Small free-running rollers keep the nose and tail of a toy car's body off the floor when it tips. Each turns on a fixed 2 mm steel pin across a fork whose cheeks are 5.6 mm apart at the body's seam; the mould's draft opens them to 5.8 mm at the nose pins and 6.1 mm at the tail pins. Measured from the pin's axis, the body round it reaches out as far as 5.2 mm, so the roller must touch the floor first; on the inner side the nearest fixed part is 7.1 mm away. A child can press on a roller with 50 N. Floors are dry but carry dust and hair, and nobody will oil the pin. With four to a car, 400,000 are needed a year.

The roller has to run dry on steel, so it is moulded in acetal, which slides well without oil.

Its diameter is 13 mm. That puts the tread 1.3 mm beyond the body and leaves 0.6 mm to the nearest part on the inner side. The tread is 3.6 mm wide, which keeps it at least 1 mm clear of each cheek when centred and about 0.8 mm when the hub rests against one, so hair and grit are less likely to jam it. Only a 6 mm hub reaches further, to 5.2 mm overall, and guides the roller with about 0.3 mm at each end in the nose and 0.4 mm in the tail.

The long hub also spreads the load: 50 N over 2 x 5.2 mm is about 5 MPa on the bore. The bore is 2.2 mm, loose enough to turn freely with some dust in it. The tread's edges are rounded by 1.2 mm, so the roller slides sideways when the car spins.

CAD program (CadQuery, mm):

```python
"""Roller."""

import cadquery as cq

RUN = 0.2  # on the diameter, or endwise, between pieces that run
PIN = 2  # ISO 2338
ROLLER_D, ROLLER_WIDTH, SLOT = 13, 3.6, 5.6

hub = SLOT / 2 - RUN
roller = (
    cq.Workplane("XY")
    .cylinder(ROLLER_WIDTH, ROLLER_D / 2)
    .edges("%CIRCLE")
    .fillet(1.2)
    .union(cq.Workplane("XY").cylinder(2 * hub, 3))
    .faces(">Z")
    .workplane(origin=(0, 0, 0))
    .hole(PIN + RUN)
    .edges(cq.selectors.RadiusNthSelector(0))
    .chamfer(0.2)
)

result = roller
```
